Three cast covers stand in a row on a gear housing that is hosed with water and garnet. This part closes the seam at each end of the middle cover; 600 are needed a year. The facing ends are flat, alike and 1 mm apart, but the two outer covers can settle 0.15 mm either way in their screw holes. Measured from the housing's joint plane, each end face is a 4 mm wall: a deck 134 mm wide with its top at 9 mm, and over its middle an arch of 33.5 mm outside radius centred at that height. At both sides the wall thickens to a rim 11 mm wide that stands on the joint. The seal must stay on the middle cover while the others are lifted off.

The seam is narrow and its width varies, so I want something soft that pushes back lightly on thin cast walls. A rubber strip would need far more force for the same squeeze. I choose closed-cell foam, which doesn't soak up water, with an adhesive back so that it stays on the middle cover.

The outline copies the covers' end face, arch, deck and rims in one piece, so there is no joint in the strip to leak. It is cut flat from sheet.

Thickness is the one free size. At 1.5 mm the foam is squeezed by a third in a 1 mm seam. If the cover settles 0.15 mm away, the seam is 1.15 mm and the squeeze is still 23%. Foam of 1.2 mm would keep only 4% there.

CAD program (build123d, mm):

```python
"""Seam seal. x runs across the covers from their middle, and y upward; the housing's joint plane lies at y = 117."""

from math import radians, tan
from build123d import *

LENGTH, WIDTH, CORNER_R = 227, 134, 2
END, SIDE = LENGTH / 2, WIDTH / 2
JOINT_Z, DECK_Z = 117, 126
WALL = 5
DRAFT = 1.2
BOSS_DRAFT = 2
CAST_R = 3
PAD_R = 5
TUNNEL_R, TUNNEL_END, DECK_EDGE_R = 33.5, -55, 1.5
COVER_WALL, RIM = 4, 11
SEAM_SEAL_T = 1.5
SHIELD_Z = 185
CUT = Mode.SUBTRACT
Z = Vector(0, 0, 1)


def block(xs, ys, zs, mode=Mode.ADD):
    with Locations((sum(xs) / 2, sum(ys) / 2, sum(zs) / 2)):
        Box(abs(xs[1] - xs[0]), abs(ys[1] - ys[0]), abs(zs[1] - zs[0]), mode=mode)


def cover_form(wall, foot):
    """The deck and motor tunnel of all three covers, down to a height; with a wall, the hollow beneath them."""
    r, lean, below = TUNNEL_R - wall, tan(radians(DRAFT)), JOINT_Z - foot
    with BuildPart() as tunnel:
        with BuildSketch(Plane.YZ.offset(-END)):
            with BuildLine():
                crown = CenterArc((0, DECK_Z), r, BOSS_DRAFT, 180 - 2 * BOSS_DRAFT)
                flare = (crown @ 0).X + ((crown @ 0).Y - JOINT_Z) * tan(radians(BOSS_DRAFT))
                Polyline(crown @ 1, (-flare, JOINT_Z), (flare, JOINT_Z), crown @ 0)
            make_face()
        extrude(amount=LENGTH + 10)
        split(bisect_by=Plane((TUNNEL_END + wall, 0, DECK_Z), z_dir=(1, 0, -lean)))
        fillet([edge for edge in tunnel.faces().sort_by(Axis.X)[0].edges() if edge.center().Z > JOINT_Z + 1], CAST_R + 1)
    with BuildPart() as form:
        block((-END - 10, END + 10), (-WIDTH, WIDTH), (foot, DECK_Z - wall))
        add(tunnel.part)
        deck = form.faces().filter_by(Axis.Z).sort_by(Axis.Z)[-1]
        fillet([edge for edge in deck.edges() if abs(edge.center().Y) < SIDE and abs(edge.center().X) < END], CAST_R + wall)
        length, width, corner, edge_r = (LENGTH - 2 * WALL, WIDTH - 2 * RIM, PAD_R, CAST_R) if wall else (LENGTH, WIDTH, CORNER_R, DECK_EDGE_R)
        with BuildSketch(Plane.XY.offset(foot)):
            RectangleRounded(length + 2 * below * lean, width + 2 * below * lean, corner + below * lean)
        extrude(amount=DECK_Z + TUNNEL_R + 1 - foot, taper=DRAFT, mode=Mode.INTERSECT)
        fillet(form.edges().sort_by_distance((0, SIDE, DECK_Z))[0], edge_r)
    return form.part


def cover_shell(x0, x1, stock=0):
    """A length of the deck as cast, with machining stock on its joint face and seams."""
    form, hollow = cover_form(0, JOINT_Z - stock), cover_form(COVER_WALL, JOINT_Z - stock)
    with BuildPart() as part:
        add(form)
        add(hollow, mode=CUT)
        block((x0 - stock, x1 + stock), (-WIDTH, WIDTH), (0, SHIELD_Z), Mode.INTERSECT)
    return part.part


seam = Plane.YZ.to_local_coords(cover_shell(0, 10).faces().sort_by(Axis.X)[0])
with BuildPart() as part:
    extrude(seam, SEAM_SEAL_T, dir=Z)

result = part.part
```
